- Guides and seals an 8 mm chromed piston rod where it leaves a 20 mm air cylinder.
- Datum: the cylinder's floor. A 12 H7 hole runs from there through a 6.1 mm aluminium wall. On the far side a moving crosspiece comes to 6.6 mm from the floor.
- The piston's rubber pad must be stopped 4.5 mm above the floor, at 150 mm/s and then with 220 N. The pad is 14.5 mm across.
- Rod seal: O-ring 7.65 x 1.78, against 7 bar.
- Side load from the rod: about 1,000 N at the crosspiece's pins, 9.9 mm outside the floor, when one gripper jaw blocks with the jaws closed. The 220 N of thrust then acts 13.5 mm off the rod's axis and adds to the tilt. The middle of the piston's guide band, the rod's other support, is 29.9 mm inside the floor.
- Greased once for 5 million cycles; 1,500 needed a year.

Guide, seal housing and end stop share one turned piece of phosphor bronze, which runs well against chrome. The shank is 12.02 mm, a press fit in its hole, and ends level with the wall. The fit may be only 0.002 mm tight, so anaerobic retaining compound on the shank seals the seat against the 7 bar. A 16 mm head, 4.5 mm high, sits on the cylinder's floor, so both the pad's blows and the air press the bush home instead of driving it out.

The seal lies near the head's face in a closed groove, 11 mm across and 2.3 wide, behind a 1 mm lip. That leaves 7 mm of plain bearing on the loaded side, with its middle 2.3 mm outside the floor. The side load acts beyond it, so the bearing takes more than 1,000 N: about the guide band, (1,000 x 39.8 + 220 x 13.5) / 32.2 is about 1,330 N. Over 8 x 7 mm that is 24 MPa on average, and more at the outer edge. Greased phosphor bronze stands this, as the rod is then at rest. A shallow taper on the shank's end starts it straight in the hole.

CAD program (OpenSCAD, mm):

```openscad
// Rod bush. Its origin is on the head's face, which the pad strikes, 4.5 mm above the cylinder's floor; the shank points toward -z.
//
// A size that ends in _AT is a distance from the rear face of the cylinder's body.

$fn = 96;
eps = 0.01;

LEAD_IN = 0.3;
SMALL_LEAD_IN = 0.2;
SEAL_LEAD_IN = 0.4;  // a seal's lead-in; here only its length is used, for the shank's taper
SEAL_LEAD_ANGLE = 30;
SEAL_LEAD_LENGTH = SEAL_LEAD_IN / tan(SEAL_LEAD_ANGLE);
EDGE_BREAK = 0.3;
POCKET_AT = 50.3;
STROKE = 19.8;  // sweeps 6.2 cm3
ROD_D = 8;
BORE_FLOOR_AT = 44.2;
BUSH_SEAT_D = 12;  // H7, bored in line with the cylinder
PISTON_AT = 9;
PISTON_LAND = 0.8;
PISTON_GROOVE_WIDTH = 2.5;
BAND_GROOVE_WIDTH = 2.5;
PISTON_BOSS = 2;
PAD_THICK = 1.5;
BAND_FROM = 2 * PISTON_LAND + PISTON_GROOVE_WIDTH;
PISTON_HEAD = BAND_FROM + BAND_GROOVE_WIDTH + PISTON_LAND;
PISTON_LENGTH = PISTON_HEAD + PISTON_BOSS;
BUSH_AT = PISTON_AT + PISTON_LENGTH + PAD_THICK + STROKE;
BUSH_LENGTH = POCKET_AT - BUSH_AT;
BUSH_HEAD_D = 16;
BUSH_HEAD = BORE_FLOOR_AT - BUSH_AT;
BUSH_D = BUSH_SEAT_D + 0.02;  // a press fit
BUSH_LIP = 1;
ROD_GROOVE_D = 11;
ROD_GROOVE_WIDTH = 2.3;

// A through hole down from z = 0, chamfered at both ends.
module through_form(d, length, lead_in = LEAD_IN) {
    rotate_extrude()
        polygon([
            [0, eps], [d / 2 + lead_in, eps], [d / 2 + lead_in, 0],
            [d / 2, -lead_in], [d / 2, lead_in - length],
            [d / 2 + lead_in, -length], [d / 2 + lead_in, -length - eps], [0, -length - eps]
        ]);
}

// [diameter, z] along the outside, from the shank's end to the face of the head.
function rod_bush_profile() = [
    [BUSH_D - 2 * SMALL_LEAD_IN, -BUSH_LENGTH],
    [BUSH_D, SEAL_LEAD_LENGTH - BUSH_LENGTH],
    [BUSH_D, -BUSH_HEAD],
    [BUSH_HEAD_D - 2 * EDGE_BREAK, -BUSH_HEAD],
    [BUSH_HEAD_D, EDGE_BREAK - BUSH_HEAD],
    [BUSH_HEAD_D, -EDGE_BREAK],
    [BUSH_HEAD_D - 2 * EDGE_BREAK, 0]
];

module bush() {
    difference() {
        rotate_extrude()
            polygon(concat(
                [[0, -BUSH_LENGTH]],
                [for (p = rod_bush_profile()) [p[0] / 2, p[1]]],
                [[0, 0]]
            ));
        through_form(ROD_D, BUSH_LENGTH);
        translate([0, 0, -BUSH_LIP - ROD_GROOVE_WIDTH])
            cylinder(d = ROD_GROOVE_D, h = ROD_GROOVE_WIDTH);
    }
}

bush();
```
